Inside a sealed beam of a small boat, a battery tray slides in and plugs itself into a fixed socket. This part holds the socket and guides the tray's nose. One is needed a year.

Datum: the socket's mouth, the beam's centreline and its floor.
- The beam's room is 57.9 mm wide and 35.7 mm high.
- The socket's body is 16 x 16 x 8 mm and its underside lies 6.2 mm above the floor. Behind it stand two solder cups, 5.3 mm in diameter and 7.2 mm apart.
- The nose is 21 mm wide and spans 4.6 to 14.2 mm above the floor. It may arrive 0.5 mm off centre. The plug reaches 8 mm ahead of it into the socket.
- Two M3 screws come up through the floor 9 mm behind the mouth, 19 mm either side.
- Plugging and unplugging take about 50 N.

Pocket, guide and feet in one small piece, made once, suit nylon powder printing: PA12 is tough, insulates and needs no supports.

Two cheeks reach 12 mm ahead of the mouth. The plug enters by 8 mm, so the nose is already 4 mm between them when the contacts meet. The gap is 21.6 mm, and 1.5 mm chamfers at its entry catch a nose that comes 0.5 mm off centre.

The socket is glued into a pocket 16.3 mm wide. Behind it the channel narrows to 13.5 mm, which passes the solder cups and leaves a 1.4 mm shoulder on each side. Those shoulders take the 50 N push at about 2.5 MPa; on the pull the glue holds.

The dock stands on two runners 8.5 mm wide. Each has a 4 mm hole for a threaded insert over its screw.

The model, in CadQuery:

```python
"""Battery dock. x = 0 is the mouth of the socket; two cheeks lead the tray's nose onto it."""

import cadquery as cq

SIDES = (-1, 1)
INSERT_HOLE = 4
BATTERY = (145, 47, 24)
TRAY_LIFT = 4.6
TRAY_T = 1.6
RUNNER_W = 8.5
TRAY_TOP = TRAY_LIFT + TRAY_T
XT60 = (16, 16, 8)
XT60_WAY = 13.5
DOCK_L = 22
DOCK_CHEEK = 12
NOSE_W = 21
DOCK_SCREWS = [(9, side * 19) for side in SIDES]
PRINT_PLAY = 0.3
LEAD_IN = 1.5

ahead, width, gap = (False, True, False), BATTERY[1], NOSE_W + 2 * PRINT_PLAY
inner, outer = gap / 2, gap / 2 + 3

fork = (
    cq.Workplane("XY", origin=(0, 0, TRAY_LIFT))
    .polyline([
        (DOCK_L, -outer),
        (DOCK_L, outer),
        (-DOCK_CHEEK, outer),
        (-DOCK_CHEEK, inner + LEAD_IN),
        (-DOCK_CHEEK + LEAD_IN, inner),
        (0, inner),
        (0, -inner),
        (-DOCK_CHEEK + LEAD_IN, -inner),
        (-DOCK_CHEEK, -inner - LEAD_IN),
        (-DOCK_CHEEK, -outer),
    ])
    .close()
    .extrude(TRAY_T + XT60[2])
)

socket = cq.Workplane("XY", origin=(0, 0, TRAY_TOP))
screws = cq.Workplane("XY").pushPoints(DOCK_SCREWS).circle(INSERT_HOLE / 2).extrude(TRAY_TOP)

result = (
    cq.Workplane("XY")
    .box(DOCK_L, width, TRAY_TOP, centered=ahead)
    .cut(cq.Workplane("XY").box(DOCK_L, width - 2 * RUNNER_W, TRAY_LIFT, centered=ahead))
    .union(fork)
    .cut(socket.box(XT60[0], XT60[1] + PRINT_PLAY, XT60[2], centered=ahead, combine=False))
    .cut(socket.box(DOCK_L, XT60_WAY, XT60[2], centered=ahead, combine=False))
    .cut(screws)
)
```
